When a screw terminal's steel cage has risen to clamp, a wire can slip in behind its floor and seem connected. This piece rides on the cage and shuts that space; 2.4 million are needed a year. The cage is 12.8 mm wide and 8.4 mm long along the wire, with outer corners of 3 mm radius. From the back of its floor, one side ends 13.5 mm forward and the other 15.6 mm. It moves 7.8 mm forward. The wire's mouth begins 1.3 mm behind the floor's resting place, and 11.3 mm is free there, but for a ledge that starts 0.95 mm behind the floor. The housing's walls are 15 mm apart. Round the cage, its guide rails leave a band 6 mm long at mid-length. Through the ledge, a slot 9.2 mm wide is open from 2.6 to 4.1 mm off mid-length, on the mouth's side. It must not burn.

The piece needs to stay on the cage without a fastener and to cover 7.8 + 1.3 = 9.1 mm behind the raised floor. I mould it as an open clip with an apron, in unfilled flame-retardant PA6, which bends enough to snap on.

The clip is 0.9 mm thick and 5.6 mm long, so it fits before the ledge and between the guide rails. It follows the cage's round corners, and its two ends turn in 0.7 mm over the front ones, each at its own height. On the cage it is 14.6 mm wide. The housing's walls leave 0.2 mm a side, so it can't spread and come off.

The apron is 9.6 mm long, 0.5 mm more than the gap it covers. At 8.8 mm wide and 1.1 mm thick it runs freely in its slot. The whole piece draws along the wire's direction, without slides.

The model, in FreeCAD:

```python
"""Wire guard. Clips round the cage, and the side walls keep the clip shut; its apron shuts the throat behind the rising floor.

Y runs forward, and the back of the resting floor is at Y = 12.8. Z runs along the wire from the cage's mid-length; the mouth is towards -Z.
"""

import math

import FreeCAD as App
import Part
from FreeCAD import Vector

DRAFT = 0.6
SHOULDER = 44
MOUTH_FRONT = 24
CAGE_T = 2
CAGE_R = 1
CAGE_W = 12.8
CAGE_OPEN = 8
STRIP_T = 1.2
TONGUE = MOUTH_FRONT - STRIP_T
CAGE_BACK, CAGE_TRAVEL = TONGUE - CAGE_OPEN - CAGE_T, CAGE_OPEN - 0.2  # shut, the cage's round inner corners meet the tongue, the strip that the wire is clamped against
CAGE_FLAP = MOUTH_FRONT + 0.3 + CAGE_T / 2
CAGE_FRONT = CAGE_FLAP + 1.5 * CAGE_T + 0.06
GUARD_T, GUARD_L, GUARD_BARB, APRON_T, APRON_W, APRON_L = 0.9, 5.6, 0.7, 1.1, 8.8, CAGE_TRAVEL + 1.8


def drafted(section, start, end, angle=DRAFT):
    """A section carried from one level to another, narrowing on the way."""
    inset = abs(end - start) * math.tan(math.radians(angle))
    return Part.makeLoft([section(start, 0), section(end, inset)], True, True)


def patch(x0, x1, y0, y1):
    def section(z, inset):
        a, b, c, d = x0 + inset, x1 - inset, y0 + inset, y1 - inset
        return Part.makePolygon([Vector(a, c, z), Vector(b, c, z), Vector(b, d, z), Vector(a, d, z), Vector(a, c, z)])
    return section


def rounded(centres, radius):
    """An outline round four corner centres, counter-clockwise from the front right."""
    def section(z, inset):
        arcs = [Part.makeCircle(radius - inset, Vector(x, y, z), Vector(0, 0, 1), 90 * i, 90 * (i + 1))
                for i, (x, y) in enumerate(centres)]
        edges = []
        for arc, following in zip(arcs, arcs[1:] + arcs[:1]):
            edges += [arc, Part.makeLine(arc.valueAt(arc.LastParameter), following.valueAt(following.FirstParameter))]
        return Part.Wire(edges)
    return section


side, back = (CAGE_W + GUARD_T) / 2, CAGE_BACK - GUARD_T / 2
short, long = CAGE_FLAP + (CAGE_T + GUARD_T) / 2, CAGE_FRONT + GUARD_T / 2
inside = CAGE_R + CAGE_T
bend = inside + GUARD_T / 2
centres = [(side - bend, long - bend), (bend - side, short - bend), (bend - side, back + bend), (side - bend, back + bend)]

# the hollow and the opening widen as the walls narrow
clip = drafted(rounded(centres, inside + GUARD_T), -GUARD_L / 2, GUARD_L / 2)
clip = clip.cut(drafted(rounded(centres, inside), -GUARD_L / 2, GUARD_L / 2, -DRAFT))
clip = clip.cut(drafted(patch(GUARD_BARB - CAGE_W / 2, CAGE_W / 2 - GUARD_BARB, TONGUE, SHOULDER), -GUARD_L / 2, GUARD_L / 2, -DRAFT))
apron = drafted(patch(-APRON_W / 2, APRON_W / 2, CAGE_BACK - APRON_L, CAGE_BACK), -GUARD_L / 2, -GUARD_L / 2 - APRON_T)

result = clip.fuse(apron).removeSplitter()
Part.show(result)
```
